Please design the tube on which an animatronic head's lower jaw turns.

Datum: the hinge axis, at the middle of the jaw. Two 2.0 mm steel shafts come in from the left and the right, each ending 0.5 mm from the middle; they turn independently of the jaw. Hubs on these shafts leave 25.4 mm free between them. The jaw is a steel plate 15 mm wide and 1 mm thick, centred, with its top face 1.8 mm below the axis. A drive lever, 1 mm thick with a 4.0 mm hole, belongs at the left end, with its outer face 12.5 mm from the middle. Both are soldered on.

The jaw swings 20°. If it jams, the lever brings 0.17 N m. Dry indoor use, 20 a year.

Everything here is round and on one axis, so it is turned from mild steel bar, which takes solder well.

The length is 25 mm, 0.2 mm short of the hub at each end. A 2.05 mm bore runs right through and serves both shafts, so they are held in line with each other.

The outside is 6 mm. In the middle a waist 15.1 mm long is cut down to 3.6 mm; the jaw's plate lies against it between two shoulders, which place it sideways without a jig. At the left end a spigot 3.92 mm in diameter and 1 mm long takes the lever, with 0.04 mm all round for solder.

The waist is the thinnest section, with a wall of 0.78 mm. At 0.17 N m it sees about 20 MPa in shear, so the small diameter costs nothing. Blackening follows soldering.

CAD program (build123d, mm):

```python
"""Jaw sleeve. The jaw's plate lies in its waist, and the jaw lever on its spigot."""

from build123d import *

THIN = 1
JAW_W = 15
SLEEVE_D, SLEEVE_L, SLEEVE_NECK, SLEEVE_BORE, SPIGOT_D = 6, 25, 3.6, 2.05, 4
SLEEVE_WAIST, SPIGOT_SEAT = JAW_W + 0.1, SPIGOT_D - 0.08  # gaps for the solder


def turned(*profile):
    """A body of revolution about z from (radius, z) points."""
    with BuildPart() as body:
        with BuildSketch(Plane.XZ):
            Polygon(*profile, align=None)
        revolve(axis=Axis.Z)
    return body.part


r, waist, end, seat = SLEEVE_D / 2, SLEEVE_WAIST / 2, SLEEVE_L / 2, SPIGOT_SEAT / 2

result = turned((SLEEVE_BORE / 2, -end), (r, -end), (r, -waist), (SLEEVE_NECK / 2, -waist), (SLEEVE_NECK / 2, waist), (r, waist), (r, end - THIN), (seat, end - THIN), (seat, end), (SLEEVE_BORE / 2, end))
```
